- Needed: the front piece of a clean-room air cylinder. It guides the rod, lets a vacuum line draw off dust and oil, and carries the whole cylinder on its mount.
- Datum: the face that rests on the mount; plus is toward the barrel.
- Mount: 2 mm plate with a 10.2 mm hole, held by an M10 x 1 nut, 4 mm high, tightened with up to 8 N m.
- Rod: 4.96 mm, sliding 125 mm. Bush: 8.03 mm outside, 6 mm long. Outer lip seal: 5 x 7 x 2.2 mm. Whatever leaves the bush must pass the suction before it reaches the room.
- Next cover: face at 17 mm, 17.2 mm across, with a bore of 12.99 mm, 5.1 mm deep. A 2 x 4 mm spring pin at 19.5 mm lines up with the vacuum port.
- Vacuum fitting: M5 x 0.8 at 12.3 mm, washer 7.8 mm, seated 7.5 mm from the axis.
- Thrust through the part: 141 N. Quantity: 2,000 a year.

The order along the rod settles the shape. The bush goes at the inner end, from 16 to 22 mm; then comes a suction chamber 6.5 mm across, which the port opens into; the lip seal sits at the nose's tip, behind a small retaining lip.

It is turned from brass and nickel plated. Pilot and bush seat are cut in one chucking, so the rod runs true to the cylinder. The pilot is 13.01 mm as turned and 13.02 mm plated, 0.03 mm tight in its bore. That press also closes the bush, which is therefore sized afterwards.

Behind the nut the nose has a 5.5 mm bore, which leaves 37 mm² under the thread. At 8 N m the nut pulls about 4.7 kN, or 127 MPa; a wider bore there would cost strength.

The port's 9 mm flat would leave a fin 0.2 mm thick at the rear shoulder, so I run the flat out over the edge. The pin's hole stops 4.6 mm from the axis, short of the bush.

The model, in FreeCAD:

```python
"""Dust cover."""

import FreeCAD as App
import Part
from FreeCAD import Vector

BODY_D = 17.2
EDGE = 0.3
SMALL_EDGE = 0.2
DUST_COVER_L = 17
DUST_PORT_X = 12.3
M5 = (5, 0.8)
NOSE_THREAD = (10, 1)
PORT_FACE_R, PORT_FACE_D = 7.5, 9
GALLERY_D = 6.5
NOSE_L = 8
NOSE_BORE = 5.5
SHOULDER_EDGE = 1
DUST_SEAL = (5, 7, 2.2)
SEAL_GROOVE_W, NOSE_LIP_D, NOSE_LIP_L, CHAMBER_Z = 2.5, 6, 0.8, 2
BUSH_D = 8
BUSH_L = 6
JOINT_D = 13
JOINT_L = 5
JOINT_TIGHT = 0.01
JOINT_PIN_D, JOINT_PIN_L, JOINT_PIN_Z = 2, 4, JOINT_L / 2
DUST_COVER_END = DUST_COVER_L + JOINT_L
BUSH_Z, DUST_SEAL_Z = DUST_COVER_END - BUSH_L, NOSE_LIP_L - NOSE_L


def half_section(corners):
    """The half section of a round piece, from its corners as (diameter, z)."""
    points = [Vector(d / 2, 0, z) for d, z in corners]
    return Part.Face(Part.makePolygon(points + points[:1]))


def solid_section(outline):
    return half_section([(0, outline[0][1]), *outline, (0, outline[-1][1])])


def bore(d, z0, z1):
    return Part.makeCylinder(d / 2, z1 - z0, Vector(0, 0, z0))


def lead_in(d, z, way, size=EDGE):
    """A chamfer at the mouth z of a bore that runs on along way."""
    return Part.makeCone(d / 2 + size, d / 2, size, Vector(0, 0, z), Vector(0, 0, way))


def cross_hole(d, z, x0, x1):
    return Part.makeCylinder(d / 2, x1 - x0, Vector(x0, 0, z), Vector(1, 0, 0))


JOINT_PIN_FLOOR = BODY_D / 2 - JOINT_PIN_L
NOSE_OUTLINE = [(NOSE_THREAD[0] - 1.4, -NOSE_L), (NOSE_THREAD[0], 0.7 - NOSE_L), (NOSE_THREAD[0], 0), (BODY_D - 2 * SHOULDER_EDGE, 0), (BODY_D, SHOULDER_EDGE)]
JOINT_OUTLINE = [(BODY_D, DUST_COVER_L - EDGE), (BODY_D - 2 * EDGE, DUST_COVER_L), (JOINT_D + JOINT_TIGHT, DUST_COVER_L),
                 (JOINT_D + JOINT_TIGHT, DUST_COVER_END - 2 * SMALL_EDGE), (JOINT_D - 2 * SMALL_EDGE, DUST_COVER_END)]

cover = solid_section(NOSE_OUTLINE + JOINT_OUTLINE).revolve(Vector(0, 0, 0), Vector(0, 0, 1), 360)
for tool in [
    bore(NOSE_BORE, -NOSE_L, DUST_COVER_END),
    bore(NOSE_LIP_D, -NOSE_L, DUST_SEAL_Z),
    lead_in(NOSE_LIP_D, -NOSE_L, 1),
    bore(DUST_SEAL[1], DUST_SEAL_Z, DUST_SEAL_Z + SEAL_GROOVE_W),
    bore(GALLERY_D, CHAMBER_Z, DUST_COVER_END),
    bore(BUSH_D, BUSH_Z, DUST_COVER_END),
    lead_in(BUSH_D, DUST_COVER_END, -1),
    cross_hole(PORT_FACE_D, DUST_PORT_X, PORT_FACE_R, BODY_D),
    cross_hole(M5[0], DUST_PORT_X, 0, BODY_D),
    # the spot face runs out over the shoulder
    Part.makeBox(BODY_D, PORT_FACE_D, DUST_COVER_L - DUST_PORT_X, Vector(PORT_FACE_R, -PORT_FACE_D / 2, DUST_PORT_X)),
    cross_hole(JOINT_PIN_D, DUST_COVER_L + JOINT_PIN_Z, JOINT_PIN_FLOOR, BODY_D),
]:
    cover = cover.cut(tool).removeSplitter()

result = cover
Part.show(result)
```
